On the inside of a thigh cuff, the cut end of an elastic band 64 mm wide would rub the wearer's leg through the trousers, and this piece has to cover it. Taking the middle of the band's end as datum, the band runs upward from there and its surface stands 2.5 mm above the cuff's; a stitched area 58 mm wide and 15 mm high, which carries up to 125 N, starts at the datum and must be covered too. The cuff is machine washed and moves with every step, and 20,000 pieces are needed a year.

The job is to hide a raw end and its stitching without making a hard lump against the thigh. Woven nylon 0.5 mm thick resists rubbing and adds little height.

The patch is 66 x 25 mm, 1 mm wider than the band on each side. It reaches 18 mm up the band, which covers the 15 mm of stitching with 3 mm to spare. The other 7 mm goes past the band's end and slopes down the 2.5 mm step onto the cuff, so the leg meets a ramp and not an edge.

It is a plain rectangle with 1.5 mm corners, cut by laser, which melts the nylon's edge and seals it. A steel-rule die would leave a raw edge, and with no hem or binding that would fray in the wash. Being symmetrical, it serves either leg.

The model, in CadQuery:

```python
"""Band patch."""

import math
import cadquery as cq

SHELL_T = 0.5  # face cloth, lining mesh, overlays and tapes
BIND_T = 0.5
PATCH_PAST = 7  # a patch reaches this far past the end that it covers
BAND_T = 2
BAND_PATCH = (66, 25)


def end_patch(width, length, drop):
    """Covers a strap's end, which lies at v = 0, and slopes down onto what the strap is sewn to."""
    radius = 2
    slope = math.atan2(drop, math.sqrt((PATCH_PAST - 0.5) ** 2 - drop**2))
    start = -0.5 + radius * math.tan(slope / 2)
    past = PATCH_PAST + start - radius * slope  # the cloth's length keeps to its lower face

    def point(angle, lift, run=0):
        r = radius + lift
        return (
            start - r * math.sin(angle) - run * math.cos(angle),
            -radius + r * math.cos(angle) - run * math.sin(angle),
        )

    return (
        cq.Workplane("YZ")
        .moveTo(length - PATCH_PAST, 0)
        .lineTo(*point(0, 0))
        .threePointArc(point(slope / 2, 0), point(slope, 0))
        .lineTo(*point(slope, 0, past))
        .lineTo(*point(slope, SHELL_T, past))
        .lineTo(*point(slope, SHELL_T))
        .threePointArc(point(slope / 2, SHELL_T), point(0, SHELL_T))
        .lineTo(length - PATCH_PAST, SHELL_T)
        .close()
        .extrude(width / 2, both=True)
        .edges("|Z")
        .fillet(1.5)
        .edges(cq.selectors.ParallelDirSelector(cq.Vector(0, -math.sin(slope), math.cos(slope))))
        .fillet(1.5)
    )


result = end_patch(*BAND_PATCH, BAND_T + BIND_T)
```
